On top of a scissor mast, 20 a year, a carrier must keep a camera head level while the arms below it close and open. Take the front pivot as datum. There, on each side, a 20 mm bush turns in the carrier, its flange just outside 143 mm from the centre plane. At the same height a 20 mm roller travels from 252 to 560 mm behind, in 3 mm steel slot plates fitted outside the carrier, each by three M5 screws into clinch nuts. The mast's arms and screw heads fill the space out to 132.5 mm. A 50 mm square cross tube, welded between the carrier's two sides and centred 60 mm ahead and 58 mm below, holds the head's turning unit; with payload that is 17 kg, 65 mm behind the pivot. A 12 mm tie bar, held by an M6 screw through each side of the carrier, crosses 598 mm behind. Rain and wind reach everything.

The carrier has to straddle the arms, so it is a U: two long cheeks joined by a floor in front, clear of the scissor. One 4 mm sheet of 5052 is laser-cut and bent twice.

The cheeks' inner faces are 139 mm from the centre plane, 6.5 mm outside the screw heads, and the outer faces at 143 mm meet the bush flanges. The floor, 97 mm below the pivot and 184 mm long, holds the cheeks square beside the cross tube.

The head hangs 125 mm behind that tube and loads it with 167 N x 0.125 m = 21 N m, so the cheeks are 111 mm deep there. They deepen to 142 mm at 290 mm behind the pivot, under the roller's slot, and taper from there to 56 mm at the tail.

The slots are 22.4 mm wide: the 20 mm roller touches only the steel plates, never the soft sheet. The pivot holes are reamed to 20.1 mm in a jig. Rows of slots and four floor openings save weight at the mast's top.

One of these slots lies just above the cross tube, and a 3 mm weld along the tube's top face needs at least 3 mm of cheek. The slot's centre is therefore 16 mm below the pivot, which leaves 6 mm for the weld and 10 mm to the cheek's top edge. With its centre at 21 mm, the slot would leave the weld only 1 mm.

The part in build123d (millimetres):

```python
"""Platform. A floor in front and two long cheeks, about the front pivot."""

import math
from collections import defaultdict
from build123d import *

DOWN = (0, 0, -1)
SIDES = (1, -1)
CLEAR = {3: 3.4, 4: 4.5, 5: 5.5, 6: 6.6, 8: 9, 10: 11, 12: 13.5}
CLINCH_HOLE = {4: 5.4, 5: 6.4, 6: 8.7}
EDGE_BREAK = 0.3  # on long pieces, which are brushed; small ones are tumbled
NOTCH_EDGE = 10  # shorter edges lie inside narrow bend reliefs
RELIEF_REACH = 6  # round a corner where bends and a seam meet
PLATFORM_X, PLATFORM_T, PLATFORM_FLOOR, PLATFORM_FRONT = 143, 4, -97, -279
SLOT_Y = (232, 582)
SLOT_W = 20.4
SLOT_SCREWS = [(240, -22), (415, -22), (575, -22)]
PLATFORM_TIE = (598, 0)


def flanged(panels, normal, t, r, inset=0.0, relief=0.0):
    """Panels and bends of a folded sheet. Each panel hangs on the first earlier one with which it shares an edge; other shared edges are seams."""
    panels = [[Vector(p) for p in panel] for panel in panels]
    normals, trims, bends = [Vector(normal)], [[] for _ in panels], []

    def inward(k, a, b):
        ring = panels[k]
        area = sum((p.cross(q) for p, q in zip(ring, ring[1:] + ring[:1])), Vector())
        forward = ring[(ring.index(a) + 1) % len(ring)] == b
        return area.cross(b - a if forward else a - b).normalized()

    for k, panel in enumerate(panels[1:], 1):
        shared = [(j, a, b) for j in range(k) for a, b in zip(panel, panel[1:] + panel[:1]) if a in panels[j] and b in panels[j]]
        j, a, b = shared[0]
        u, v, along = -inward(j, a, b), inward(k, a, b), (b - a).normalized()
        angle, axis, n = u.get_angle(v), u.cross(v), normals[j]
        normals.append(n.rotate(Axis((0, 0, 0), axis), angle))
        radius = r if v.dot(n) < 0 else r + t
        setback = radius * math.tan(math.radians(angle / 2))
        p, q = a - u * setback + along * inset, b - u * setback - along * inset
        section = Face(Wire.make_polygon([p, q, q + n * t, p + n * t]))
        bends.append(Solid.revolve(section, angle, Axis(p + n * math.copysign(radius, v.dot(n)), axis)))
        for i in (j, k):
            trims[i].append((a - along * relief, b + along * relief, inward(i, a, b), setback))
            if inset:
                trims[i] += [(end - way * relief, end + way * inset, inward(i, a, b), setback + t / 4) for end, way in ((a, along), (b, -along))]
        for j, a, b in shared[1:]:
            for i in (j, k):
                trims[i].append((a, b, inward(i, a, b), 0.3))
    plates = []
    for panel, n, cuts in zip(panels, normals, trims):
        face = Face(Wire.make_polygon(panel))
        for a, b, way, depth in cuts:
            face = face.cut(Face(Wire.make_polygon([a - way, b - way, b + way * depth, a + way * depth]))).faces().sort_by(SortBy.AREA)[-1]
        plates.append(Solid.extrude(face, n * t))
    return plates + bends


def break_edges(sheet, size, shortest=NOTCH_EDGE, eye=0):
    """Chamfers the cut edges on both faces of the sheet being built; of its round holes, only those of the eye's diameter. Size 0 leaves it as the laser does."""
    if not size:
        return
    faces, sides, edges = sheet.faces(), defaultdict(list), []
    for face in faces:
        for edge in face.edges():
            sides[edge].append(face)
    largest = max(face.area for face in faces)
    skin = [face for face in faces if face.area > 0.9 * largest]
    for face in skin:
        for edge in face.edges():
            other = next(side for side in sides[edge] if side != face)
            if face.normal_at(edge @ 0.5).dot(other.normal_at(edge @ 0.5)) > 0.999:
                if other not in skin:
                    skin.append(other)
            elif edge.length > shortest and (not edge.is_closed or abs(edge.length - math.pi * eye) < 0.01):
                edges.append(edge)
    cramped = [edge @ 0.5 for edge in edges if edge.length < size]  # where a seam runs into a bend, the relief has no room for it
    chamfer([edge for edge in edges if all((edge @ 0.5 - spot).length > RELIEF_REACH for spot in cramped)], size)


edge = EDGE_BREAK

x, floor, front = PLATFORM_X - PLATFORM_T, PLATFORM_FLOOR + PLATFORM_T, PLATFORM_FRONT
fold = [(front, floor), (-95, floor)]
cheek = [*fold, (-40, floor), (-5, -112), (290, -120), (610, -34), (610, 22), (170, 22), (-22, 26), (-255, -24), (front, -45)]
with BuildPart() as platform:
    add(flanged([[(x, *fold[0]), (x, *fold[1]), (-x, *fold[1]), (-x, *fold[0])], *[[(s * x, *p) for p in cheek] for s in SIDES]], DOWN, PLATFORM_T, PLATFORM_T, relief=PLATFORM_T))
    with BuildSketch(Plane.YZ):
        with Locations((sum(SLOT_Y) / 2, 0)):
            SlotOverall(SLOT_Y[1] - SLOT_Y[0] + 2, SLOT_W + 2)
        with Locations((-78, -16), (60, -42), (198, -50), (335, -60)):  # the first leaves 6 for the weld on the cross tube's top face
            SlotOverall(100, 22)
        with Locations((-140, -58), (-15, -76)):
            SlotOverall(40, 22, rotation=90)
        with Locations(PLATFORM_TIE):
            Circle(CLEAR[6] / 2)
        with Locations(*SLOT_SCREWS):
            Circle(CLINCH_HOLE[5] / 2)
        Circle(10.05)
    extrude(amount=PLATFORM_X, both=True, mode=Mode.SUBTRACT)
    with BuildSketch(Plane.XY.offset(PLATFORM_FLOOR)):
        with Locations(*[(u, v) for u in (-58, 58) for v in (front + 45, front + 125)]):
            RectangleRounded(96, 44, 14)
    extrude(amount=PLATFORM_T, mode=Mode.SUBTRACT)
    break_edges(platform, edge)

result = platform.part
```
